Two of these pins carry the hinged lid of a small floor robot, one at each end of its hinge, and 400,000 are needed a year. Measured from the lid's end face, the pin is held in a blind bore of 3.48 mm, 13 mm deep with a 0.5 mm lead-in. Outward it turns in an open saddle, 3.7 mm wide with a round bottom, whose wall runs from 0.4 to 6.5 mm; beyond that there is free room to 12 mm. Once the lid is in place, a snapped-in cap closes the saddle, 0.1 mm above the pin. The lid swings 100° by hand, in dry rooms. A push on the open lid puts 190 N across the pin at the middle of the saddle, and a bent pin would jam the lid. The pin must not turn or creep in the lid, and it goes in before the lid meets the shell.

The load acts 3.45 mm outside the lid, and the bore grips 0.5 mm inside it. Bending is therefore 190 × 3.95 = 750 Nmm, and on a 3.5 mm pin that makes about 180 MPa. Soft wire would just carry this. I take 23MnB4, hardened and tempered to 34 HRC, so that a much heavier push still doesn't bend it.

The diameter of 3.5 mm gives 0.02 mm of interference in the lid and 0.2 mm of play in the saddle. The length is 20 mm: 13 in the lid and 7 outside, which covers the whole saddle wall and ends 0.5 mm past it. Both ends have 0.3 mm chamfers, so the pin enters the bore straight.

The pin is cut and pointed from wire on a heading line. A knurl rolled over the gripped length, before hardening, stops it from turning in the plastic.

The model, in build123d:

```python
"""Hinge pin, along z from its inner end at the bottom of the bore; the lid's end face lies at z = 13. The knurl isn't modelled."""

from build123d import *

lead_in = 0.3
hinge_pin_d = 3.5
hinge_pin_l = 20


def outline(points, plane=Plane.XY):
    """A polygon; a point's third number rounds that corner."""
    with BuildSketch(plane) as s:
        with BuildLine():
            Polyline(*[p[:2] for p in points], close=True)
        make_face()
        for p in points:
            if len(p) > 2:
                fillet(s.vertices().sort_by_distance((p[0], p[1], 0))[0], p[2])
    return s.sketch


def turned(points, places=((0, 0),), mode=Mode.ADD):
    """Revolves a section of (r, z) points about z at each place."""
    with BuildPart() as ring:
        revolve(outline(points, Plane.XZ), Axis.Z)
    with Locations(*places):
        add(ring.part, mode=mode)


def pin_section(d, length, point=lead_in):
    return [(0, 0), (d / 2 - point, 0), (d / 2, point), (d / 2, length - point), (d / 2 - point, length), (0, length)]


d = hinge_pin_d
length = hinge_pin_l
point = lead_in

with BuildPart() as part:
    turned(pin_section(d, length, point))

result = part.part
```
